- Purpose: holds the inner end of a 70 mm axle inside a welded steel frame. The axle carries a track at its outer end, which pushes it up, and a main plate in between rests on it.
- Datum: the axle's axis.
- A cross beam's flat face stands 45 mm in front of it. A floor plate's top lies 83.4 mm below.
- The axle's end passes 18.5 mm beyond this part's middle plane.
- Load: the axle presses down with up to 20 kN.
- Limits: a motor begins 199 mm behind the axis, and a lid lies 151 mm above it.
- Inside a closed box. 24 needed a year.

The force is in one plane, so a flat plate standing in the corner between beam and floor is enough. I laser-cut it from 15 mm S355 and weld it along both edges, and round the axle.

The hole is 70.3 mm, which lets the axle slide in before welding. Under it, 48 mm of plate carries the 20 kN down to the floor. The foot is 120 mm long: 20,000/(120 × 15) = 11 MPa even if the floor edge takes everything.

The front edge lies against the beam for 178 mm, and the top slopes down toward the rear. Only 10 mm of plate remains between hole and beam, but the beam backs it. The axle reaches 11 mm past the plate's far face, which gives the weld a corner to lie in. There are no folds and no machining.

Beam and floor are welded to each other first, and a square lower front corner would stand on that bead and keep the plate from seating. So this corner has a bevel of 15 × 15 mm, which costs the foot 15 of its 135 mm.

CAD program (build123d, mm):

```python
"""Axle web. Holds a rear stub axle's inner end; it stands about x = 0.
The axle's axis lies at y = 2020, z = 120.4; y runs to the rear, and z up."""

import math
from build123d import *

PITCH = 31.75  # double-pitch conveyor chain C2052 with A1 attachments, ISO 1275
TAB_HIGH = 11.1
TEETH = 12
PITCH_R = PITCH / 2 / math.sin(math.pi / TEETH)
ROLLER_D = 42
ROLLER_RISE = 27
AXIS_Z = PITCH_R + TAB_HIGH + ROLLER_RISE + ROLLER_D / 2
STUB_D = 70
REAR_TRACK = (915, 2020)
BELLY = 29
FLOOR_T = 8
FLOOR_Z = BELLY + FLOOR_T
BOX_Y = 1950
BOX_T = 25
OUTRIGGER_T = 15
SEAM_BEVEL = 15  # clears the weld between beam and floor


def across(x):
    """The plane at x, with y and z as its coordinates."""
    return Plane.YZ.offset(x)


def outline(points, mode=Mode.ADD):
    """A polygon where its corners say, whichever way round they are given."""
    area = sum(a[0] * b[1] - b[0] * a[1] for a, b in zip(points, [*points[1:], points[0]]))
    return Polygon(*(points if area > 0 else points[::-1]), align=None, mode=mode)


def circles(points, d, mode=Mode.SUBTRACT):
    with Locations(*points):
        Circle(d / 2, mode=mode)


front, y = BOX_Y + BOX_T, REAR_TRACK[1]
with BuildPart() as plate:
    with BuildSketch(across(0)):
        outline([(front, FLOOR_Z + SEAM_BEVEL), (front + SEAM_BEVEL, FLOOR_Z), (y + 90, FLOOR_Z), (y + 60, AXIS_Z + 50), (front, AXIS_Z + 110)])
        circles([(y, AXIS_Z)], STUB_D + 0.3)
    extrude(amount=OUTRIGGER_T / 2, both=True)

result = plate.part
```
